- The dark front of a toy drone, behind openings in its white cover. It holds two lit eyes, so that the pilot sees which way the drone points.
- Datum: centre of the drone, heights from the floor; nose toward -y.
- The cover's nose has 8 mm eye openings at (±9.4, height 25.3). Two 1.96 mm holes run fore and aft through its brow at (±13.9, height 31), where the brow slants at 43 degrees.
- Each eye is a clear light pipe that comes in from behind: a disc of 3.1 mm with two bars 1.1 mm wide, ending at y = -37.2. It has a wider body behind y = -34.
- The bottom cover's rim is at height 18.2; the battery cage begins at y = -26.4.
- The face must hold itself and the eyes in the cover until the drone is closed.
- Knocks on the nose; outdoors.
- 300,000 a year.

Moulding the dark part separately in black PC-ABS gives a sharp colour edge without masks or paint, and the plastic is tough enough for the nose.

Each eye sits at the bottom of a round socket. The socket is 7.5 mm across at its floor and opens forward by 2 degrees a side. The light pipe stands 2.2 mm out of the floor.

The floor is 1 mm thick. Its opening follows the disc and bars 0.02 mm tight, which holds the pipe by friction, and a chamfer at the back leads it in.

Two 2.0 mm pegs press into the cover's brow holes. They are cut to the brow's slant and end just under its surface. The rest of the shell is 1.15 mm thick, measured level; square to the slanted lower front that leaves about 0.9 mm.

Sockets, openings and pegs all run fore and aft, so the mould simply opens along the eyes' axes.

Above each eye the top edge keeps low, because the cover's skin falls toward the nose. At x = 7.5 on both sides the skin's underside is at a height of about 29.6. An edge at 29.8 would strike it, and the face would stop about 0.6 mm short. The edge is at 29.35 there, which clears the skin by about 0.2 mm and leaves 0.5 mm of wall over the sockets.

The model, in build123d:

```python
"""Face."""

import functools
import math
from build123d import *

RIM = 18.2  # the face's lower edge, on the bottom cover's rim
CAGE_X = 14.4
CAGE_FRONT = -26.4
LEAD_IN = 0.3
SKIN = 1.0
NOSE_BACK = -24
EYE_X, EYE_Z, EYE_D, EYE_FLOOR = 9.4, 25.3, 8, -35
BROW_PEG = (13.9, 31)
BROW_PEG_D = 2.0
BROW_Y, BROW_SLANT = -38, 43  # where the hole's axis leaves the brow, and the brow's angle there
FACE = [(RIM, -36.4, 12.3, -30.8, 14.3), (21.5, -39, 12.9, -32.6, 14.3), (25, -41.3, 13.8, -34.1, 14.7),
        (27.5, -41.8, 14.4, -34.4, 15.1), (32.5, -42.3, 15.0, -34.9, 15.7)]
FACE_TOP = [(0, 28.2), (4.5, 28.6), (7.5, 29.35), (12.6, 31.0), (13.2, 31.6), (17, 31.6)]  # x, z; low over the eyes, to clear the cover's skin
LENS_D = 3.1
LENS_BARS = [(0, 2.9), (-125, 2.3)]
LENS_BAR_W = 1.1


def figure(points, plane=Plane.XY):
    """A polygon on a plane; a third number rounds that corner."""
    with BuildSketch(plane) as sketch:
        Polygon(*[p[:2] for p in points], align=None)
        for x, y, *radius in points:
            if radius:
                fillet(sketch.vertices().sort_by_distance((x, y, 0))[0], radius[0])
    return sketch.sketch


def slab(points, plane, amount, **options):
    with BuildPart() as block:
        extrude(figure(points, plane), amount, dir=plane.z_dir, **options)
    return block.part


def pin(x, y, z0, z1, d, draft=0.0):
    """A round boss or core that is d across at z0 and narrows toward z1."""
    plane, length = Plane((x, y, z0), z_dir=(0, 0, z1 - z0)), abs(z1 - z0)
    if not draft:
        return Solid.make_cylinder(d / 2, length, plane)
    return Solid.make_cone(d / 2, d / 2 - length * math.tan(math.radians(draft)), length, plane)


def slanted_cone(plane, slant, *cuts):
    """Round about the plane's z, between cuts that fall toward its x by slant. Each cut is an offset and a diameter."""
    tilted = lambda offset: Plane(plane.offset(offset).location * Rot(0, slant, 0))
    return Solid.make_loft([Wire(Edge.make_ellipse(d / 2 / math.cos(math.radians(slant)), d / 2, tilted(offset))) for offset, d in cuts], ruled=True)


def level(z):
    return Plane.XY.offset(z)


def facing_front(y):
    """The plane of x and z at y; it extrudes toward the nose."""
    return Plane.XZ.offset(-y)


def both_sides(points):
    """The points of the +X half, then their mirror images in reverse."""
    return [*points, *[(-p[0], *p[1:]) for p in reversed(points) if p[0]]]


def bow(row, inset=0.0, tail=None):
    """A level section of the face: an arc between two corners, and sides that run back."""
    z, tip, x, y, half = row
    corner, side = (x - inset, y + 0.4 * inset), (half - inset, NOSE_BACK)
    back = [side, (side[0], tail - inset)] if tail else [side]
    with BuildSketch(level(z)) as section:
        with BuildLine():
            ThreePointArc((-corner[0], corner[1]), (0, tip + inset), corner)
            Polyline(*both_sides([corner, *back]))
        make_face()
    return section.sketch


def eye_room(way, d, y0, y1, draft=0.0):
    """Round about an eye's axis: d across at y0, and narrowing toward y1."""
    return pin(0, 0, y0, y1, d, draft).rotate(Axis.X, -90).translate((way * EYE_X, 0, EYE_Z))


def brow_peg(way, d, y0, y1, draft=0.0):
    return pin(0, 0, y0, y1, d, draft).rotate(Axis.X, -90).translate((way * BROW_PEG[0], 0, BROW_PEG[1]))


def brow_cone(way, *cuts):
    """About a brow hole's axis, between cuts along the brow. Each cut is a height over the brow and a diameter."""
    return slanted_cone(Plane((way * BROW_PEG[0], BROW_Y, BROW_PEG[1]), x_dir=(way, 0, 0), z_dir=(0, -1, 0)), BROW_SLANT, *cuts)


@functools.cache
def face_body(inset):
    with BuildPart() as face:
        loft([bow(row, inset) for row in FACE])
    return face.part


def lens_figure(way, grow=0.0):
    """A disc with two bars, about the eye's axis."""
    with BuildSketch() as sketch:
        Circle(LENS_D / 2 + grow)
        for angle, length in LENS_BARS:
            Rectangle(length + grow, LENS_BAR_W + 2 * grow, angle if way > 0 else 180 - angle, align=(Align.MIN, Align.CENTER))
    return sketch.sketch


def eye_plane(way, y):
    return Plane((way * EYE_X, y, EYE_Z), x_dir=(1, 0, 0), z_dir=(0, -1, 0))


@functools.cache
def make_face_plate():
    with BuildPart() as face:
        add(face_body(0))
        room = face_body(1.15).cut(*[eye_room(way, EYE_D + 1.8, -44, EYE_FLOOR + SKIN, 1) for way in (1, -1)])
        add(room, mode=Mode.SUBTRACT)
        add(slab(both_sides([*FACE_TOP, (17, 40)]), facing_front(-20), 30), mode=Mode.SUBTRACT)
        add(slab(both_sides([(CAGE_X - 0.3, CAGE_FRONT - 0.1), (CAGE_X + 3, CAGE_FRONT - 2.7), (CAGE_X + 3, 0)]), level(10), 30), mode=Mode.SUBTRACT)
        for way in (1, -1):
            add(brow_peg(way, BROW_PEG_D, -33.6, -40) & brow_cone(way, (-5.5, 10), (-0.35, BROW_PEG_D - 0.5)))
            add(eye_room(way, EYE_D - 0.5, EYE_FLOOR, -44, -2), mode=Mode.SUBTRACT)
            extrude(eye_plane(way, EYE_FLOOR + 2) * lens_figure(way, -0.02), 3, mode=Mode.SUBTRACT)
            extrude(eye_plane(way, EYE_FLOOR + SKIN) * lens_figure(way, LEAD_IN - 0.05), LEAD_IN, taper=45, mode=Mode.SUBTRACT)
    return face.part


result = make_face_plate()
```
